On a vertical ball screw, a locknut clamps the upper bearings' inner rings through this part. The rings have an 8 mm bore and are 12.5 across, with the outer ring starting at 13. The nut's M8 x 1 thread begins only 1.8 above the rings' face, and a fixed retainer plate, 3 thick with an 18 mm hole, lies around the shaft there. The nut turns and must not touch the plate. The axial load peaks at 670 N. A second piece keeps a brake's hub off the lower bearing's inner ring, which has the same sizes. That makes 600 a year.

A plain turned ring is enough. Its length does two jobs. At 4 mm it lifts the nut over the 1.8 mm of shaft without thread, and it puts the nut 1 mm clear of the 3 mm retainer.

The outside is 11.5 mm, so it presses on the inner ring only and stays 0.75 away from the outer one. The bore is 8.2 mm, which slips over the 8 mm shaft and past its thread. The wall that remains has an area of 51 mm². The nut's own clamp loads it most: tightened to 4 N m, say, with a torque factor of 0.2, an M8 nut presses with 2500 N. With the 670 N on top that is at most 62 MPa, well below the 190 MPa or more at which 303 yields.

I turn it from 303 stainless bar, which cuts cleanly and needs no plating that could change its length. The two end faces should be made in one chucking, because a ring with faces out of parallel would bend the shaft when the nut is tightened.

The model, in build123d:

```python
"""Bearing spacer."""

from functools import cache
from build123d import *

SPACER_L = 4


def outline(points):
    """A closed sketch through (u, v) or (u, v, corner radius)."""
    with BuildSketch(mode=Mode.PRIVATE) as sketch:
        Polygon(*[p[:2] for p in points], align=None)
        for p in points:
            if len(p) > 2 and p[2]:
                fillet(sketch.vertices().sort_by_distance((p[0], p[1], 0))[0], p[2])
    return sketch.sketch


def oblong(u0, u1, v0, v1, r=0):
    return [(u0, v0, r), (u1, v0, r), (u1, v1, r), (u0, v1, r)]


def turned(points, at=Location(), mode=Mode.ADD):
    """A half section (radius, z) revolved about z."""
    revolve(at * (Plane.XZ * outline(points)), Axis.Z.located(at), mode=mode)


@cache
def make_bearing_spacer():
    with BuildPart() as spacer:
        turned(oblong(4.1, 5.75, 0, SPACER_L))
    return spacer.part


result = make_bearing_spacer()
```
